A hub is wanted for the robot's yaw joints, two at the hips and one at the waist. It carries the next link in a large bearing, while a motor only turns it. z = 0 is the motor's output face, and the link lies at +z.

- Bearing: crossed rollers, bore 60, width 8, from z = 2 to 10. A ring of 42 mm bore and 65 mm outside, with ten M3 screws on a 51 mm circle, clamps its inner race from below.
- Driver on the motor: 32 mm across, z = 0 to 5, with six open slots 6 mm wide that reach in to a radius of 10.7 mm. It must pass torque but no thrust or tilt.
- Screw heads stand on the driver, up to z = 9, within a radius of 16 mm.
- Link: flat face at z = 13, four M5 screws at x = ±13, y = ±22.5, and two 4 mm dowels at x = 0, y = ±25.

Loads: 60 N m of torque, 150 N m of tilt, 1.9 kN of thrust. Greased, indoors. 450 a year.

The bearing alone should locate this hub, so its fit on the motor's driver has to stay loose. I turn it from 42CrMo4, with all the round seats on one axis, and mill the teeth.

- The 60 mm seat ends in a 65 mm shoulder at z = 10. The seat begins at z = 2.2, so the clamp ring bears on the race and not on the hub.
- A 41.96 mm spigot centres the clamp ring.
- Six teeth, 5.92 mm wide, point inward into the driver's slots with 0.08 mm of play. They begin at z = 0.8, clear of the motor's face, so no thrust passes.
- At 60 N m, six teeth at 15 mm radius take 667 N each. On a flank of 1.7 by 4.2 mm, from the tooth's round tip to the driver's rim, that is 93 MPa, if all six share it.
- A 38 mm recess from z = 5 upward clears the screw heads.
- The link's screws and dowels go into the ring of metal between recess and seat.

The model, in OpenSCAD:

```openscad
// Thigh adapter. The hub in a yaw bearing; the waist has one too. That bearing alone locates it.

$fn = 96;

PLAY = 0.04;  // a pilot is this much under its bore
SNUG = 0.01;
NIP = 0.2;  // left open between parts that clamp a bearing's ring, whose width may be 0.12 short
LEAD = 0.4;  // lead-in chamfer
DOWEL_D = 4;
PILOT_D = 16;
YAW_BEARING = [60, 76, 8];  // the crossed rollers that carry a leg or the torso
YAW_BEARING_Z = 2;  // how far from the output face they begin
YAW_CIRCLE = 51;
YAW_SCREWS = 10;
YAW_LAP = 5;
YAW_DRIVER_D = 32;
YAW_TOOTH = [6, 14];  // the hub's six teeth: width, radius to the middle of their tips
YAW_FLOAT = 0.8;  // its end float on the driver
YAW_PLAY = 0.08;  // a tooth is this much under its slot
BOLTS = 6;
ADAPTER_RECESS = 38;
ADAPTER_T = 13;
ADAPTER_FLOOR = 5;
ADAPTER_BOLT = [13, 22.5];
ADAPTER_DOWEL = 25;

bore = YAW_BEARING[0];
width = YAW_BEARING[2];
foot = YAW_FLOAT;
spigot = YAW_CIRCLE - 9 - PLAY;
edge = 0.2;  // chamfer on the other edges
eps = 0.1;

module through_hole(d) {
    translate([0, 0, -eps])
        cylinder(d = d, h = ADAPTER_T + 2 * eps);
}

// Six teeth that point inward, between the output's screws.
module yaw_teeth(wide, tip) {
    for (k = [0 : BOLTS - 1])
        rotate(60 * k)
            hull()
                for (x = [tip, ADAPTER_RECESS])
                    translate([x, 0])
                        circle(d = wide);
}

module opening() {
    offset(r = 1.6)
        offset(delta = -1.6)
            difference() {
                circle(r = (YAW_DRIVER_D / 2 + 1.5) / cos(180 / BOLTS), $fn = BOLTS);
                yaw_teeth(YAW_TOOTH[0] - YAW_PLAY, YAW_TOOTH[1]);
            }
}

module body() {
    seat_r = (bore + SNUG) / 2;
    seat_z = YAW_BEARING_Z + NIP;
    rim_r = (bore + YAW_LAP) / 2;
    rim_z = YAW_BEARING_Z + width;
    recess_r = ADAPTER_RECESS / 2;

    rotate_extrude($fn = 192)
        polygon([
            [PILOT_D / 2, foot],
            [spigot / 2 - edge, foot],
            [spigot / 2, foot + edge],
            [spigot / 2, seat_z],
            [seat_r - LEAD, seat_z],
            [seat_r, seat_z + LEAD],
            [seat_r, rim_z],
            [rim_r - edge, rim_z],
            [rim_r, rim_z + edge],
            [rim_r, ADAPTER_T - LEAD],
            [rim_r - LEAD, ADAPTER_T],
            [recess_r + LEAD, ADAPTER_T],
            [recess_r, ADAPTER_T - LEAD],
            [recess_r, ADAPTER_FLOOR],
            [PILOT_D / 2, ADAPTER_FLOOR]
        ]);
}

difference() {
    body();

    linear_extrude(height = ADAPTER_FLOOR + eps)
        opening();

    for (a = [-1, 1], b = [-1, 1])
        translate([a * ADAPTER_BOLT[0], b * ADAPTER_BOLT[1], 0])
            through_hole(5);

    for (k = [0 : YAW_SCREWS - 1])
        rotate(360 * k / YAW_SCREWS)
            translate([YAW_CIRCLE / 2, 0, 0])
                through_hole(3);

    // Reamed holes for dowels
    for (side = [-1, 1])
        translate([0, side * ADAPTER_DOWEL, 0])
            through_hole(DOWEL_D);
}
```
